This gear turns the innermost of three nested shafts in a robot's forearm, and passes end thrust from a fixed pin to that shaft. Zero is the rear face of the thrust bearing; distances run forward.

- Thrust bearing: a ball bearing, 28 mm outside and 15 mm bore, from 0 to 7 mm. Its outer ring turns with the gear and is pressed in.
- A fixed wall stands at -3 mm.
- Shaft: 19 involute spline teeth, module 0.7, 25°, profile shift +0.05 mm, 14.98 mm over the tips, from 10 to 27 mm; to be a press fit.
- The gear must push on a shim, 15 × 21 mm, whose rear face is at 37 mm.
- The next wheel turns separately. Its 46 mm hub starts at 38 mm and its rim at 49 mm.
- Driving pinion: 33 teeth, module 2, 20°, from 24 to 46 mm, 80 mm off the axis.
- Peak torque 26 N m, in grease; no flank grinding.
- 300 a year.

The next wheel's hub begins at 38 mm, yet the pinion's teeth run on to 46 mm. The gear therefore wraps round that hub. A recess 50 mm across and 8 mm deep in its front face clears the 46 mm hub by 2 mm all round, and the recess's floor, at 37 mm, pushes the shim.

The centre distance asks for 80 teeth in all, so this gear has 47. They run from 25 to 45 mm, inside the pinion's width.

A 38 mm hub reaches back to the thrust bearing and leaves a 5 mm wall round it. The seat is 0.012 mm under the bearing's size, for a press. Ahead of it the bore steps to 25 mm, which holds the outer ring and keeps clear of the inner one.

The splines bear 26,000 / (19 × 0.97 × 17 × 7), about 12 MPa at peak. The gear is turned, broached, hobbed and case-hardened from 16MnCr5. Its teeth are 0.1 mm thin, and the bearing seat is ground last.

The part in CadQuery (millimetres):

```python
"""J6 gear. The rear face of the thrust bearing is at z = 120, and +z runs forward."""

import math
import cadquery as cq


def polar(r, angle):
    return r * math.cos(math.radians(angle)), r * math.sin(math.radians(angle))


def half_gap(module, teeth, r, thinned, pressure_angle=20):
    """Half the angle of the gap between two involute teeth at a radius."""
    pitch, involute = module * teeth / 2, lambda angle: math.tan(angle) - angle
    pressure = math.radians(pressure_angle)
    roll = math.acos(min(pitch * math.cos(pressure) / r, 1))
    return math.degrees((math.pi * module / 4 + thinned / 2) / pitch - involute(pressure) + involute(roll))


def around(tool, count, first=0.0):
    """Copies of a cutter about the z axis."""
    return cq.Workplane("XY").polarArray(0, first, 360, count).eachpoint(lambda loc: tool.val().moved(loc))


CHAMFER = 0.5
PLAY = 0.06  # off the nominal diameter of the hub's spline roots: at 14.94 they grip the shaft's tips by 0.04
TIGHT = 0.012  # on the diameter of pressed seats for bearings and gears
BACKLASH, QUENCH = 0.05, 0.0005

MODULE, TEETH = 2, 47
GEAR_START, GEAR_END = 145, 165

SPLINE_D = 15  # the nominal diameter of the hub's roots
SPLINE_MODULE, SPLINE_TEETH = 0.7, 19
SPLINE_ANGLE = 25
SPLINE_START, SPLINE_END = 128, 147

# The half section of the turned piece, as (radius, z), with square outer corners chamfered, save beside steps of 1 mm or less
seat = (28 - TIGHT) / 2
section = [
    (19 - CHAMFER, 120), (19, 120 + CHAMFER),
    (19, 145),
    (49 - CHAMFER, 145), (49, 145 + CHAMFER),
    (49, 165 - CHAMFER), (49 - CHAMFER, 165),
    (25 + CHAMFER, 165), (25, 165 - CHAMFER),
    (25, 157),
    (7.5 + CHAMFER, 157), (7.5, 157 - CHAMFER),
    (7.5, 147),
    (6.5, 147),
    (6.5, 130 + CHAMFER), (6.5 + CHAMFER, 130),
    (12.5, 130),
    (12.5, 127 + CHAMFER), (12.5 + CHAMFER, 127),
    (seat, 127),
    (seat, 120 + CHAMFER), (seat + CHAMFER, 120),
]
blank = cq.Workplane("XZ").polyline(section).close().revolve(360, (0, 0, 0), (0, 1, 0))

# Spur teeth, one of them on +x
pitch = MODULE * TEETH / 2
root, tip = pitch - 1.25 * MODULE, pitch + 1.05 * MODULE
foot = max(root, pitch * math.cos(math.radians(20)) + 0.1 * (tip - root))
thinned = round(BACKLASH + QUENCH * MODULE * TEETH, 2)
flank = [polar(r, half_gap(MODULE, TEETH, r, thinned)) for r in (root, foot, 0.55 * foot + 0.45 * tip, tip)]
other = [(a, -b) for a, b in flank]
tooth_gap = (
    cq.Workplane("XY", origin=(0, 0, GEAR_START))
    .moveTo(*other[0])
    .lineTo(*other[1])
    .threePointArc(other[2], other[3])
    .lineTo(flank[3][0] + 1, 0)
    .lineTo(*flank[3])
    .threePointArc(flank[2], flank[1])
    .lineTo(*flank[0])
    .close()
    .extrude(GEAR_END - GEAR_START)
)

# The splined hub: one groove on +x, by the foot, middle and tip of the flank that bears
spline_shift = ((SPLINE_D - 0.2) / SPLINE_MODULE - SPLINE_TEETH - 2) / 2
spline_thinned = -2 * spline_shift * SPLINE_MODULE * math.tan(math.radians(SPLINE_ANGLE))
spline_tip = (SPLINE_D - PLAY) / 2
falling = [
    polar(r, 180 / SPLINE_TEETH - half_gap(SPLINE_MODULE, SPLINE_TEETH, r, spline_thinned, SPLINE_ANGLE))
    for r in (SPLINE_D / 2 - 1.1, SPLINE_D / 2 - 0.55, spline_tip)
]
rising = [(a, -b) for a, b in falling]
spline_groove = (
    cq.Workplane("XY", origin=(0, 0, SPLINE_START))
    .moveTo(*rising[0])
    .threePointArc(rising[1], rising[2])
    .threePointArc((spline_tip, 0), falling[2])
    .threePointArc(falling[1], falling[0])
    .close()
    .extrude(SPLINE_END - SPLINE_START)
)

result = (
    blank
    .cut(around(tooth_gap, TEETH, 180 / TEETH))
    .cut(around(spline_groove, SPLINE_TEETH))
)
```
